A caulking gun's push rod needs a pressure piece at its front end to drive the piston of a cartridge with a 46 mm bore. The rod is 6.5 mm thick and steps down to an M4 stud, 6.7 mm long; the step is the datum. A lock nut 7 mm across flats and 5 mm high goes on the stud, and neither may stand out ahead of the piece. Thrust is up to 900 N. When the rod is pulled right back, the piece stops against a flat ring, 5.1 to 6 mm in radius, around the rod's 7 mm guide hole. It gets wet and smeared with sealant. Quantity: 200,000 a year.

A flat disc would leave nut and stud standing into the piston, so I dish it. The rim lies 5.5 mm ahead of the centre, and with 1.2 mm sheet its front is 6.7 mm ahead of the rod's step, level with the stud's end. The nut ends 0.5 mm inside.

S355 sheet is blanked, dished and pierced, then zinc plated against the wet. At 40 mm across, the disc has 3 mm of room all round in the bore, so it enters even when the cartridge lies a little off the axis. A flat rim presses on the piston, and the cone between 6 and 15.5 mm radius stiffens the thin sheet.

The centre stays flat for the rod's step and the nut. Around the 4.2 mm hole the step bears on 19 mm², so 900 N gives 47 MPa. The same flat, 5.2 mm in radius, just reaches the guide's ring as the rear stop. The bends have 3 mm radii on the rear face.

The model, in CadQuery:

```python
"""Disc."""

import math

import cadquery as cq

THREAD_D = 4
DISC_D, DISC_T, DISH_H, DISH_R, DISH_BLEND = 40, 1.2, 5.5, (6, 15.5), 3  # enters the cartridge's 46 mm bore
PLAY = 0.2


def dished_disc(bore, rim=DISC_D / 2):
    """Sheet with rounded bends, revolved about the X axis."""
    slope = math.atan2(DISH_H, DISH_R[1] - DISH_R[0])
    sin, cos = math.sin(slope), math.cos(slope)
    t = DISH_BLEND * math.tan(slope / 2)  # from a bend's corner to the ends of its arc

    # ends of the sloping part, on the rear face; those named _back lie on the front face, toward the piston (-X)
    inner = (-t * sin, DISH_R[0] + t * cos)
    outer = (-DISH_H + t * sin, DISH_R[1] - t * cos)
    inner_back = (inner[0] - DISC_T * cos, inner[1] - DISC_T * sin)
    outer_back = (outer[0] - DISC_T * cos, outer[1] - DISC_T * sin)

    return (
        cq.Workplane("XZ")
        .moveTo(0, bore)
        .lineTo(0, DISH_R[0] - t)
        .tangentArcPoint(inner, relative=False)
        .lineTo(*outer)
        .tangentArcPoint((-DISH_H, DISH_R[1] + t), relative=False)
        .lineTo(-DISH_H, rim)
        .lineTo(-DISH_H - DISC_T, rim)
        .lineTo(-DISH_H - DISC_T, DISH_R[1] + t)
        .tangentArcPoint(outer_back, relative=False)
        .lineTo(*inner_back)
        .tangentArcPoint((-DISC_T, DISH_R[0] - t), relative=False)
        .lineTo(-DISC_T, bore)
        .close()
        .revolve(360, (0, 0, 0), (1, 0, 0))
    )


result = dished_disc((THREAD_D + PLAY) / 2)
```
